Bottom member of the open frame at each end of a sideboard. It joins two uprights, holds the foot of a central slat and stands on two glides.

Datum: middle of the rail's floor edge, in the frame's inner face (mm).
- The uprights' outer edges are at ±189. Their section is 44 wide, 30 thick at the outer edge and 23 at the window edge, flat on the inner face. The corners must match it with no end grain showing.
- The uprights are bored for 8 mm dowels lying along the rail, 22 and 35 above the floor edge and 12 from the inner face; 16 of each dowel enters the rail.
- The slat brings two 8 mm dowels, standing 16 out, at ±32 and 9 from the inner face.
- Glides: 25 across, with 4 × 16 screws, 280 apart for stability.
- Worst load: 1,150 N on one glide, with the sideboard fully loaded and about to tip, and a child at that end of a drawer.
- Indoors, on hard floors; 600 a year.

Matching the uprights settles the section: the same oak moulding, 44 mm wide and tapering from 30 to 23 mm, cut at 45° so that the slope runs round the corner. The rail is 378 mm long at the floor and 290 at the window. Grain runs along it, so its length stays stable.

The glides sit 27 mm inside the uprights' centre lines. At 1,150 N that bends the rail with about 30 Nm, under 5 MPa in its 44 mm depth, which oak carries easily.

Glide pilots are 2.8 mm across and centred in the 30 mm floor edge, so the 25 mm glides stay within it. They are 17.5 deep and clear the corner dowels. All dowel bores are 16.5 deep, leaving 0.5 for glue. A bushed jig locates them from the mitred ends, because two dowels in a mitre leave no room to correct an error. The two long edges at the floor are broken by 1 mm.

The part in CadQuery (millimetres):

```python
"""Floor rail, drawn lying flat: y runs up from the floor edge, and the inner face is at z = 0, looking along +z."""

import cadquery as cq

BOARD, EASE = 18, 1                          # inner boards and fronts; broken edges
FRAME_D = 378
MEMBER_W = 44
MEMBER_T = 30
MEMBER_THIN = 23
GLIDE_PITCH = 280
STEM_D, STEM_L = 4, 16                       # a glide's screw
SLAT_T = BOARD
DOWEL_D = 8
DOWEL_L = 32
GLUE_ROOM = 0.5
FRAME_DOWEL_YS = (22, 35)
FRAME_DOWEL_Z = 12
SLAT_DOWEL_PITCH = 64
PILOT = {3.5: 2.5, 4: 2.8}
TIP_ROOM = 0.5
BOTH = (-1, 1)

DOWEL_DEPTH = DOWEL_L / 2 + GLUE_ROOM
GLIDE_DEPTH = STEM_L + 1 + TIP_ROOM
MEMBER_SECTION = [(0, -EASE), (0, EASE - MEMBER_T), (EASE, -MEMBER_T), (MEMBER_W, -MEMBER_THIN), (MEMBER_W, 0), (EASE, 0)]

length = FRAME_D

# The rail, mitred at 45 degrees at both ends
plan = (
    cq.Workplane("XY")
    .polyline([
        (-length / 2, 0),
        (length / 2, 0),
        (length / 2 - MEMBER_W, MEMBER_W),
        (MEMBER_W - length / 2, MEMBER_W),
    ])
    .close()
    .extrude(-MEMBER_T)
)
part = (
    cq.Workplane("YZ")
    .polyline(MEMBER_SECTION)
    .close()
    .extrude(length / 2, both=True)
    .intersect(plan)
)

# Dowel holes in the mitres, drilled along the rail and open to the outside
for e in BOTH:
    for y in FRAME_DOWEL_YS:
        bottom = (e * (length / 2 - y - DOWEL_DEPTH), y, -FRAME_DOWEL_Z)
        part = part.cut(
            cq.Workplane("YZ", origin=bottom)
            .circle(DOWEL_D / 2)
            .extrude(e * 2 * DOWEL_DEPTH)
        )

# Dowel holes for the slat
slat_holes = (
    cq.Workplane("XZ", origin=(0, MEMBER_W, 0))
    .pushPoints([(k * SLAT_DOWEL_PITCH / 2, -SLAT_T / 2) for k in BOTH])
    .circle(DOWEL_D / 2)
    .extrude(DOWEL_DEPTH)
)

# Pilot holes for the glides
glide_pilots = (
    cq.Workplane("XZ")
    .pushPoints([(k * GLIDE_PITCH / 2, -MEMBER_T / 2) for k in BOTH])
    .circle(PILOT[STEM_D] / 2)
    .extrude(-GLIDE_DEPTH)
)

result = part.cut(slat_holes).cut(glide_pilots)
```
